This plate ties together the two jaw pivots of a bolt cutter. One lies on each side of the jaws, so the yearly need is 100,000.

Take the point midway between the pivots as datum, with y through both pivots and x toward the handles. The pivot bolts have 13.85 mm shanks and pass through 14 mm holes in the jaws. Under load all play is drawn outward, and the jaw holes must then be 45.0 mm apart.

On the outer face sits either an 18 mm hexagon head with a 0.2 mm radius beneath it, or a 25 mm washer. The inner face lies beside the moving jaws. Bars being cut pass in front, so stay behind x = -16.

The cut pulls the pivots apart with 61 kN, shared by the two plates. The tool works outdoors, wet and lightly oiled.

Each plate carries 30.5 kN in plain tension, so a flat blank from C45 strip is enough. It is pierced and blanked, its holes are reamed, and it is hardened and blackened.

At 34 mm wide and 6 mm thick, with 14 mm holes, the net section carries 30,500/(20 x 6) = 254 MPa. The length of 74 mm leaves 7.6 mm beyond each hole, more than the plate's thickness, so piercing does not bulge the rim.

The holes are 44.7 mm apart, not 45. Each bolt has 0.15 mm of play in the plate and another 0.15 mm in the jaw. When the cut takes that up, half of it on each centre, the jaw holes come to 45.0 mm.

A 15 mm countersink clears the radius under the bolt head. The front corners have 10 mm radii and the back ones 3 mm. A shallow embossed mark sits between the holes, clear of the washers.

The part in CadQuery (millimetres):

```python
"""Strap. Stands on z = 0, with its outer face up."""

import cadquery as cq

PIVOT_Y = 22.5  # the jaws' pivot holes, on x = 0
PIVOT_D = 14
PLAY = 0.15
STRAP_HOLE_Y = PIVOT_Y - PLAY
STRAP_L, STRAP_W, STRAP_X, STRAP_FRONT_R, STRAP_BACK_R = 74, 34, 1, 10, 3
STRAP_T, STRAP_SINK_D = 6, 15  # the countersink clears the radius under a bolt's head
STRAP_EDGE_R = 0.5  # the outer face rolls over as it is blanked
RIB_L, RIB_W, RIB_H, RIB_R = 17, 6.5, 0.6, 1.5  # between the bolts; an emboss is a thickness wide at least

plate = (
    cq.Workplane("XY", origin=(STRAP_X, 0, 0))
    .rect(STRAP_W, STRAP_L)
    .extrude(STRAP_T)
    .edges("|Z and <X")
    .fillet(STRAP_FRONT_R)
    .edges("|Z and >X")
    .fillet(STRAP_BACK_R)
    .faces(">Z")
    .edges()
    .fillet(STRAP_EDGE_R)
)

rib_outline = (
    cq.Sketch()
    .rect(RIB_W + 2 * RIB_H, RIB_L + 2 * RIB_H)
    .vertices()
    .fillet(RIB_R + RIB_H)
)
rib = (
    cq.Workplane("XY", origin=(STRAP_X, 0, 0))
    .placeSketch(rib_outline)
    .extrude(RIB_H, taper=45)
)

strap = (
    plate.union(rib.translate((0, 0, STRAP_T)))
    .cut(rib)
    .copyWorkplane(cq.Workplane("XY", origin=(0, 0, STRAP_T)))
    .pushPoints([(0, STRAP_HOLE_Y), (0, -STRAP_HOLE_Y)])
    .cskHole(PIVOT_D, STRAP_SINK_D, 90)
)

result = strap
```
